Users bolt their grippers to this last piece of a six-axis arm, which must offer an ISO 9409-1-31.5-4-M5 face: 40 h8 spigot, 20 H7 recess, four M5 on a 31.5 mm circle and a 5 H7 pin hole. Its other side sits on a reducer's 56 mm output, taken as zero, with a 16 mm spigot 3 mm high, eight M3 threads on a 48 mm circle and a slot for a 4 mm dowel on the same circle; the tool face must stand 14.5 mm out, and a fixed ring of 57 mm bore surrounds the first 2.5 mm. Peaks reach 50 N m in bending and 23 N m in twist, grippers are changed often, and the yearly need is 1,500.

Frequent gripper changes wear threads, so the flange is C45 steel with M5 threads 9 mm deep.

It has two steps. A disc 56 mm across and 4.5 mm thick matches the reducer's output and turns with 0.5 mm of room inside the fixed ring. The 39.98 mm spigot rises from it to 14.5 mm. The M3 heads on the 48 mm circle fit on the disc beside the spigot, so the flange can be screwed on from the front.

At the bending peak the most loaded M3 screw carries about 4 × 50 / (8 × 0.048) = 520 N, which it can bear. A 4 mm dowel fixes the angle.

A 16 mm bore centres the flange on the reducer and opens into the 20 mm recess, 6 mm deep. Tool face, spigot and both bores are turned in one chucking, so the gripper is centred on the joint. The rear face, which sets how square the gripper stands, is turned in a second chucking with the tool face bedded against soft jaws, parallel to it within 0.02 mm. The holes follow on the mill.

The part in build123d (millimetres):

```python
"""Tool flange."""

import math
from dataclasses import dataclass
from build123d import *

WRIST = 81.5
UP = (0, 0, 1)
DOWN = (0, 0, -1)
LEAD = 0.5
PITCH = {2.5: 0.45, 3: 0.5, 4: 0.7, 5: 0.8, 6: 1, 8: 1.25}
CLEARANCE = {2.5: 2.9, 3: 3.4, 4: 4.5, 5: 5.5, 6: 6.6, 10: 11}
DOWEL = 4  # an ISO 2338 dowel clocks the flange on its reducer


def polar(r, angle, centre=(0, 0)):
    return centre[0] + r * math.cos(math.radians(angle)), centre[1] + r * math.sin(math.radians(angle))


def ring_of(d, angles, centre=(0, 0)):
    return [polar(d / 2, a, centre) for a in angles]


def evenly(count, start=None):
    return [(180 / count if start is None else start) + 360 * k / count for k in range(count)]


def on_z(z, points):
    return [Vector(x, y, z) for x, y in points]


@dataclass
class Cut:
    """One line of a machining drawing: features of a kind, open toward way, at points on their mouth."""
    kind: str
    name: str
    way: tuple
    at: list
    d: float = 0
    depth: float = 0
    area: Face = None
    through: bool = False
    lead: float = 0


def drilled(name, way, at, d, depth, through=True):
    return Cut("drill", name, way, at, d, depth, through=through)


def reamed(name, way, at, d, depth, through=False):
    return Cut("ream", name, way, at, d, depth, through=through)


def tapped(name, way, at, d, depth, through=False):
    return Cut("tap", name, way, at, d, depth, through=through)


def cutters(cut):
    way = Vector(cut.way)
    if cut.area:
        return [Solid.extrude(cut.area, way * cut.depth)]
    over = (2.5 * PITCH[cut.d] if cut.kind == "tap" else 0.3) * cut.through
    r, tip = cut.d / 2, -cut.depth - over
    half = [(r + cut.lead, 0.01), (r + cut.lead, 0), (r, -cut.lead)] if cut.lead else [(r, 0.01)]
    half += [(r, tip)]
    if cut.kind == "tap" and not cut.through:
        half += [(r - PITCH[cut.d] / 2, tip), (r - PITCH[cut.d] / 2, tip - 2 * PITCH[cut.d])]
    if cut.kind == "ream" and not cut.through:
        half += [(r - 0.1, tip), (r - 0.1, tip - 0.6)]
    tool = Solid.revolve(Face(Wire.make_polygon([(0, 0, 0.01), *((u, 0, v) for u, v in half), (0, 0, half[-1][1])])), 360, Axis.Z)
    return [Plane(origin=p, z_dir=way) * tool for p in cut.at]


def machine(cuts):
    """Takes the features of a machining drawing out of the part in hand."""
    for way in dict.fromkeys(cut.way for cut in cuts):
        for holes in (False, True):
            tools = [t for cut in cuts if cut.way == way and holes == (cut.kind in ("drill", "ream", "tap")) for t in cutters(cut)]
            if tools:
                add(tools, mode=Mode.SUBTRACT)


@dataclass(frozen=True)
class Reducer:
    """Strain-wave unit with a crossed-roller output; depths count back from its output face."""
    body: float
    flange: float
    back: float
    depths: tuple  # front of the flange, rear of the flange, rear of the case, shoulder and end of the input shaft
    circle: float
    screw: float
    angles: tuple
    output: float
    out_circle: float
    out_screw: float
    out_count: int
    spigot: float
    shaft: float
    bore: float = 0
    flat: float = 0
    flats: tuple = ()
    tapped: bool = False
    nose: float = 0  # length of a bearing nose round the input shaft
    bearing: float = 13  # depth of the output bearing
    roller: float = 5  # a roller's diagonal


REDUCER = {
    1: Reducer(86, 107, 84, (2, 16, 46, 47.5, 67.5), 98, 5, tuple(evenly(8)), 80, 60, 5, 8, 42, 38, bore=29, tapped=True, bearing=14, roller=8),
    2: Reducer(86, 104, 70, (34, 43, 46, 49, 69), 95, 4, tuple(a + b for a in (35, 215) for b in range(30, 151, 24)), 74, 48, 6, 8, 20, 14, flat=46, flats=(35, 215)),
    3: Reducer(72, 92, 60, (29, 37, 41, 42.5, 54), 82, 4, (20, 53, 86, 119, 152, 186, 250, 284, 318), 62, 44, 5, 8, 20, 14, flat=43, flats=(218, 350)),
    4: Reducer(63, 79, 60, (14, 22, 38, 39.5, 53), 71, 4, (45, 75, 105, 135, 225, 255, 285, 315), 54, 42, 4, 8, 28, 26, bore=20, tapped=True),
    5: Reducer(63, 79, 60, (19, 25, 27, 27.5, 35.5), 71, 3, tuple(range(-140, 141, 40)), 54, 38, 4, 6, 16, 8, flat=34.5, flats=(180,), bearing=10),
    6: Reducer(60, 80, 52, (4, 14, 29, 45.5, 59), 70, 3, (30, 60, 90, 120, 150, 210, 240, 270, 300, 330), 56, 48, 3, 8, 16, 8, flat=38.5, flats=(0, 180), nose=15, bearing=11, roller=3.5),
}


def dowel_of(unit):
    return polar(unit.out_circle / 2, 0)


def out_screws(unit):
    return ring_of(unit.out_circle, evenly(unit.out_count))


WRIST_FRONT = -53
J6_FACE = WRIST_FRONT - REDUCER[6].depths[1]


def turned(outside, inside=(), edge=LEAD):
    """The half section (r, z) of a piece whose diameters run up from z = 0 in steps (d, to z); outer corners are chamfered, and small steps are ramps."""
    def steps(rows):
        ramps = [0, *(1.5 * (0 < b - a < 1.2) - 1.5 * (0 < a - b < 1.2) for (a, _), (b, _) in zip(rows, rows[1:])), 0]
        return [p for k, ((d, z), below) in enumerate(zip(rows, [0, *(z for _, z in rows)])) for p in ((d / 2, below - min(ramps[k], 0)), (d / 2, z - max(ramps[k + 1], 0)))]

    corners = steps(outside) + steps(inside or [(0, outside[-1][1])])[::-1]
    points = []
    for a, b, c in zip(corners[-1:] + corners, corners, corners[1:] + corners[:1]):
        come, go = Vector(b) - Vector(a), Vector(c) - Vector(b)
        size = min(edge, come.length / 3, go.length / 3)
        if b[0] and come.cross(go).Z > 0 and abs(come.dot(go)) < 1e-6:
            points += [tuple(round(v, 3) for v in Vector(b) + way.normalized() * size)[:2] for way in (-come, go)]
        else:
            points.append(b)
    return points


def spin(points):
    """Revolves a half section about z into the part in hand."""
    with BuildSketch(Plane.XZ) as half:
        Polygon(*points, align=None)
    revolve(half.sketch, Axis.Z)


TOOL_DISC, TOOL_FACE, TOOL_CIRCLE = 4.5, WRIST + J6_FACE, 31.5
TOOL_FLANGE = turned([(REDUCER[6].output, TOOL_DISC), (39.98, TOOL_FACE)], [(REDUCER[6].spigot, TOOL_FACE - 6), (20, TOOL_FACE)])
TOOL_FLANGE_CUTS = [tapped("tool screws", UP, on_z(TOOL_FACE, ring_of(TOOL_CIRCLE, evenly(4))), 5, 9),
                    reamed("tool pin", UP, on_z(TOOL_FACE, ring_of(TOOL_CIRCLE, [90])), 5, 6),
                    drilled("output screws", DOWN, on_z(0, out_screws(REDUCER[6])), CLEARANCE[3], TOOL_DISC),
                    reamed("dowel", DOWN, on_z(0, [dowel_of(REDUCER[6])]), DOWEL, TOOL_DISC, through=True)]
section = TOOL_FLANGE
cuts = TOOL_FLANGE_CUTS

with BuildPart() as piece:
    spin(section)
    machine(cuts)

result = piece.part
```
